- Job: link a crank web to a sliding bridge through a ball bearing, and carry a magnet that tells an encoder the crank's angle.
- Datum: the web's face toward the bridge, with distances measured toward the bridge.
- Web: 10 mm thick, with a plain 10 mm bore. The joint is permanent.
- Bearing: 12 x 24 x 6, inner ring 15.8 mm outside. It lies from 2 to 8 mm and must be fixed on the pin; its outer ring floats in the bridge.
- Magnet: 6 mm across, 2.5 mm thick, magnetised across its diameter.
- Encoder: its reading face is at 14 mm and needs about 1 mm of air to the magnet.
- Load across the pin: 450 N steady, with 1.6 kN allowed for a jammed track.
- Damp and gritty surroundings.
- 10 a year.

Two jobs meet here: a small loaded journal and a magnet holder. I choose 303 stainless because it is barely magnetic, so it does not short the magnet's field, and it needs no plating. The pin is turned, its two seats are ground, and it is passivated.

It is 23 mm long. The web end is 10.025 mm for a press fit through the full 10 mm of web. A collar, 15 mm across and 2 mm thick, stops against the web and sets the bearing at its 2 mm. It stays below the inner ring's 15.8 mm, so it cannot rub the seal.

The journal is 12.005 mm, a light press for a ring that turns with the pin. It continues past the bearing to 13 mm, which leaves 1 mm to the encoder. The magnet is glued into a 6.1 mm pocket in that end, flush with the face.

At the web, 1,600 N × 5 mm / 99 mm³ gives 81 MPa.

CAD program (CadQuery, mm):

```python
"""Crank pin. z = 0 is the web's face toward the bridge, and z points into the web: the brief's distances toward the bridge are negative here."""

import cadquery as cq

LEAD_IN = 0.5
PRESS = 0.025
JOURNAL_TIGHT = 0.005
BEARING_PIN = (12, 24, 6, 15.8)
WEB_T = 10
PIN_SEAT_D = 10
PIN_L = 23
PIN_COLLAR_D = 15
PIN_COLLAR_T = 2
MAGNET = (6, 2.5)

# journal, collar, web seat
pin = (
    cq.Workplane("XY", origin=(0, 0, WEB_T - PIN_L))
    .circle((BEARING_PIN[0] + JOURNAL_TIGHT) / 2)
    .extrude(PIN_L - WEB_T - PIN_COLLAR_T)
    .faces(">Z")
    .workplane()
    .circle(PIN_COLLAR_D / 2)
    .extrude(PIN_COLLAR_T)
    .faces(">Z")
    .workplane()
    .circle((PIN_SEAT_D + PRESS) / 2)
    .extrude(WEB_T)
)
pin = pin.faces("<Z or >Z").edges().chamfer(LEAD_IN)
pin = pin.faces("<Z").workplane().hole(MAGNET[0] + 0.1, MAGNET[1])

result = pin
```
